The right-hand jaw of an ROV's gripper swings 59 degrees about a 6 mm pin, which is the datum. It runs in two flanged plastic bushes, 8 mm outside, with 12 x 1 mm flanges, in a slot 8.6 mm high, whose floor lies 9.1 mm behind the pin, and 9.5 mm where the teeth pass. A round steel rack, 10.4 mm in diameter, slides past, its axis 11.6 mm inward. It has three gaps of module 1.25 with 25 degree flanks, widened to 2.24 mm at 8.75 mm from the pin, and drives at a radius of 8.125 mm. The left jaw mirrors this one and meets it on the rack's axis. Its tip is a fork with a 3.2 mm slot, so that the closed tips can cross and trap a 6 mm rope. The tip, about 100 mm forward, grips with 69 N and must bear 69 N up or down. If this jaw alone takes the full drive, it sees 170 N. Sea water; 1,000 a year.

Teeth and arm are one piece, so the teeth choose the metal: 7075-T6, hard anodised. Everything lies in one flat outline, 7.5 mm thick, which a three-axis mill cuts from plate.

A long window saves weight. It leaves a 3.2 mm rib at the back and about 3.5 mm under the notches. At 69 N the ribs, bending between the window's ends, see roughly 110 MPa. At 170 N that becomes 270 MPa, against a yield near 500.

The bite is a shallow arc with 18 rounded notches. With a mirrored jaw its crests leave a gap up to 7.4 mm wide, enough for the rope, and the tips cross from about 80 mm outward. There I thin the jaw to a 2.6 mm blade, 0.3 mm clear of the fork on each side, with an edge tapered to about 0.9 mm at the tip to find the slot. A flat heel near the root takes the closing force.

Three thickened teeth fit the rack's three gaps. The bush flanges sit in shallow recesses and leave a little end play.

The model, in CadQuery:

```python
"""Blade jaw."""

import cadquery as cq
from math import acos, cos, degrees, pi, radians, sin, sqrt, tan

LEAD_IN = 0.3
PIVOT_X = 11.6
JAW_T = 7.5
BACK_R = 150
BACK_CENTRE = (27, -135)
BACK_ENDS = (4.2, 101.3)
BACK_BLEND = 20
HUB_R = 8.75
HUB_TOP = 125  # where the back leaves the hub, degrees
HUB_REAR = 145  # from here a straight runs to the last tooth
HUB_IDLE = -70  # the idle tooth, ahead of the rack's nose
HUB_FRONT = -36
THROAT = (9.8, -4.2)
THROAT_R = 2.1
HEEL = (13.5, 19.3)  # the flats that meet when the jaws are shut
BITE_CENTRE = (45, -176.4)
BITE_R = 168.5
BITE_ENDS = (19.8, 99.8)
NOTCHES = 18
NOTCH_PITCH = 4.33
NOTCH_FIRST = 24.5
NOTCH_DEPTH = 1.9  # to the sharp corner of the vee
NOTCH_R = 1.1
TIP_CORNERS = ((105.6, -13), (104, -18))
TIP_BLENDS = (8, 6, 2.5)
TIP_HOLE_X = 100.5
TIP_HOLE_D = 5.5
RIB = 3.2
WINDOW_BACK = (6, 85)  # where the window's long sides would end without their blends
WINDOW_BITE = (16, 71)
WINDOW_BITE_R = 173.4
WINDOW_ROOT = (6, 3)
WINDOW_BLENDS = (4.5, 1.6, 10, 9, 4.5)
STEP_LINE = ((70, -8.9), (91.5, -0.9))  # beyond it the tips cross
STEP_RETURN = (86, 5.5)
STEP_CORNER = 2
BLADE_T = 2.6
BLADE_RAMP = (-14.6, -17.8)  # leads the blade into the fork
BLADE_NOSE = 0.8
JAW_BUSH = (8, 4)  # outside, and length with the flange
FLANGE_SEAT = (12.1, 0.55)  # leaves the jaw 0.15 of end play once all is anodised
MODULE = 1.25
SECTOR_TEETH = 13  # of a whole wheel
PRESSURE_ANGLE = 25
SHIFT = 0.5  # of the profile: flatter flanks, which meet the round rack where it is as high as the jaw is thick
BACKLASH = 0.08  # off each of the two
TOOTH_BIAS = 0.2  # added to the aluminium teeth and taken off the steel ones
TEETH = 3  # on a jaw, and as many gaps in the rack: a jaw that is a tooth out does not go on
FIRST_TOOTH = -100  # degrees
TOOTH_ANGLE = 360 / SECTOR_TEETH
TOOTH_PITCH = pi * MODULE
PITCH_R = MODULE * SECTOR_TEETH / 2
TIP_R = PITCH_R + (1 + SHIFT) * MODULE
FORM_R = 7.85  # the involute ends here, in a full round root
NOSE_ROOM = (0.9, 6.6, 1.7)  # for the rack's nose: ahead of the pivot, floor, width
IDLE_GAP = (-60, 0.5)  # degrees, and how much deeper it lies than the working gaps


def polar(r, angle):
    return r * cos(radians(angle)), r * sin(radians(angle))


def on_arc(centre, r, x):
    return x, centre[1] + sqrt(r * r - (x - centre[0]) ** 2)


def blend(body, points, radii):
    """Round the upright edges that stand at the points."""
    for point, r in zip(points, radii):
        body = body.edges("|Z").edges(cq.selectors.NearestToPointSelector((*point, 0))).fillet(r)
    return body


def cutter_plane():
    return cq.Workplane("XY", origin=(0, 0, -JAW_T))


def sector_gap():
    """One gap between involute teeth, lying along +x, with a full round root."""
    angle = radians(PRESSURE_ANGLE)
    width = TOOTH_PITCH / 2 - 2 * SHIFT * MODULE * tan(angle) + BACKLASH - TOOTH_BIAS

    def flank(r):
        """A point of it, and its lean."""
        roll = acos(PITCH_R * cos(angle) / r)
        half = width / 2 / PITCH_R - tan(angle) + angle + tan(roll) - roll
        return polar(r, degrees(half)), half + roll

    points = [flank(FORM_R + (TIP_R + 0.1 - FORM_R) * share)[0] for share in (0, 0.2, 0.42, 0.7, 1)]
    other = [(u, -v) for u, v in points]
    (x, y), lean = flank(FORM_R)
    return (
        cutter_plane()
        .moveTo(*points[4])
        .threePointArc(points[3], points[2])
        .threePointArc(points[1], points[0])
        .threePointArc((x - y * (1 - sin(lean)) / cos(lean), 0), other[0])
        .threePointArc(other[1], other[2])
        .threePointArc(other[3], other[4])
        .lineTo(points[4][0] + 0.6, 0)
        .close()
        .extrude(2 * JAW_T)
    )


def sector_gap_angles():
    """Before, between and behind the working teeth."""
    return [FIRST_TOOTH - (k - 0.5) * TOOTH_ANGLE for k in range(TEETH + 1)]


def bite_notch():
    return (
        cutter_plane()
        .polyline([(BITE_R + NOTCH_DEPTH, 0), (BITE_R - 0.2, NOTCH_DEPTH + 0.2), (BITE_R - 0.2, -NOTCH_DEPTH - 0.2)])
        .close()
        .extrude(2 * JAW_T)
        .edges(">X")
        .fillet(NOTCH_R)
    )


def jaw_blank():
    """The jaw's outline before its teeth."""
    back = [on_arc(BACK_CENTRE, BACK_R, x) for x in BACK_ENDS]
    bite = [on_arc(BITE_CENTRE, BITE_R, x) for x in BITE_ENDS]
    first, last = FIRST_TOOTH + TOOTH_ANGLE / 12, FIRST_TOOTH - (TEETH - 1 + 1 / 12) * TOOTH_ANGLE
    blank = (
        cq.Workplane("XY", origin=(0, 0, -JAW_T / 2))
        .moveTo(*polar(HUB_R, HUB_TOP))
        .threePointArc(polar(HUB_R, (HUB_TOP + HUB_REAR) / 2), polar(HUB_R, HUB_REAR))
        .lineTo(*polar(TIP_R, last))
        .threePointArc(polar(TIP_R, (first + last) / 2), polar(TIP_R, first))
        .lineTo(*polar(HUB_R, HUB_IDLE))
        .threePointArc(polar(HUB_R, (HUB_IDLE + HUB_FRONT) / 2), polar(HUB_R, HUB_FRONT))
        .lineTo(*THROAT)
        .lineTo(HEEL[0], -PIVOT_X)
        .lineTo(HEEL[1], -PIVOT_X)
        .lineTo(*bite[0])
        .threePointArc(on_arc(BITE_CENTRE, BITE_R, sum(BITE_ENDS) / 2), bite[1])
        .lineTo(*TIP_CORNERS[1])
        .lineTo(*TIP_CORNERS[0])
        .lineTo(*back[1])
        .threePointArc(on_arc(BACK_CENTRE, BACK_R, sum(BACK_ENDS) / 2), back[0])
        .close()
        .extrude(JAW_T)
    )
    return blend(
        blank,
        (back[0], THROAT, back[1], *TIP_CORNERS, bite[0]),
        (BACK_BLEND, THROAT_R, *TIP_BLENDS, NOTCH_R),
    )


def jaw_outline():
    first = degrees(acos((NOTCH_FIRST - BITE_CENTRE[0]) / BITE_R))
    outline = jaw_blank()
    gap = sector_gap()
    for angle in sector_gap_angles():
        outline = outline.cut(gap.rotate((0, 0, 0), (0, 0, 1), angle))
    outline = outline.cut(gap.translate((-IDLE_GAP[1], 0, 0)).rotate((0, 0, 0), (0, 0, 1), IDLE_GAP[0]))
    nose_room = (
        cutter_plane()
        .center(NOSE_ROOM[0], -NOSE_ROOM[1] - TIP_R / 2)
        .slot2D(TIP_R, NOSE_ROOM[2], 90)
        .extrude(2 * JAW_T)
    )
    outline = outline.cut(nose_room)
    notch = bite_notch()
    for k in range(NOTCHES):
        angle = first - degrees(k * NOTCH_PITCH / BITE_R)
        outline = outline.cut(notch.rotate((0, 0, 0), (0, 0, 1), angle).translate((*BITE_CENTRE, 0)))
    return outline


def jaw_window():
    back = [on_arc(BACK_CENTRE, BACK_R - RIB, x) for x in WINDOW_BACK]
    bite = [on_arc(BITE_CENTRE, WINDOW_BITE_R, x) for x in WINDOW_BITE]
    window = (
        cutter_plane()
        .moveTo(*back[0])
        .threePointArc(on_arc(BACK_CENTRE, BACK_R - RIB, sum(WINDOW_BACK) / 2), back[1])
        .lineTo(*bite[1])
        .threePointArc(on_arc(BITE_CENTRE, WINDOW_BITE_R, sum(WINDOW_BITE) / 2), bite[0])
        .lineTo(*WINDOW_ROOT)
        .close()
        .extrude(2 * JAW_T)
    )
    return blend(window, (*back, *bite[::-1], WINDOW_ROOT), WINDOW_BLENDS)


def jaw_plate():
    return (
        jaw_outline()
        .cut(jaw_window())
        .copyWorkplane(cq.Workplane("XY", origin=(0, 0, JAW_T / 2)))
        .pushPoints([(0, 0)])
        .cboreHole(JAW_BUSH[0], FLANGE_SEAT[0], FLANGE_SEAT[1])
        .pushPoints([(TIP_HOLE_X, -PIVOT_X)])
        .hole(TIP_HOLE_D)  # lines up with the left jaw's hole when the jaws are shut
        .copyWorkplane(cq.Workplane("XY", origin=(0, 0, -JAW_T / 2)))
        .circle(FLANGE_SEAT[0] / 2)
        .cutBlind(FLANGE_SEAT[1])
        .edges("%CIRCLE")
        .filter(lambda edge: abs(edge.radius() - JAW_BUSH[0] / 2) < 0.01 and edge.IsClosed())
        .chamfer(LEAD_IN)
    )


def on_step_line(x):
    (x0, y0), (x1, y1) = STEP_LINE
    return x, y0 + (x - x0) * (y1 - y0) / (x1 - x0)


def crossing(*edge):
    """The tip beyond the step line, where the two jaws overlap; edge is how that line ends at the jaw's back."""
    start, far = on_step_line(STEP_LINE[0][0] - 10), TIP_CORNERS[0][0] + 5
    tip = (
        cq.Workplane("XY", origin=(0, 0, BLADE_T / 2))
        .polyline([start, (start[0], -2 * PIVOT_X), (far, -2 * PIVOT_X), (far, edge[-1][1]), *edge[::-1]])
        .close()
        .extrude(JAW_T)
    )
    return blend(tip, edge[:1], (STEP_CORNER,))


tip = crossing(STEP_LINE[1], STEP_RETURN)
ramp = (
    cq.Workplane("YZ", origin=(STEP_LINE[0][0], 0, 0))
    .polyline([(BLADE_RAMP[0], BLADE_T / 2), (BLADE_RAMP[1], BLADE_T / 2), (BLADE_RAMP[1], BLADE_NOSE / 2)])
    .close()
    .extrude(TIP_HOLE_X)
)

jaw = jaw_plate()
for cutter in (tip, ramp):
    jaw = jaw.cut(cutter).cut(cutter.mirror("XY"))

result = jaw
```
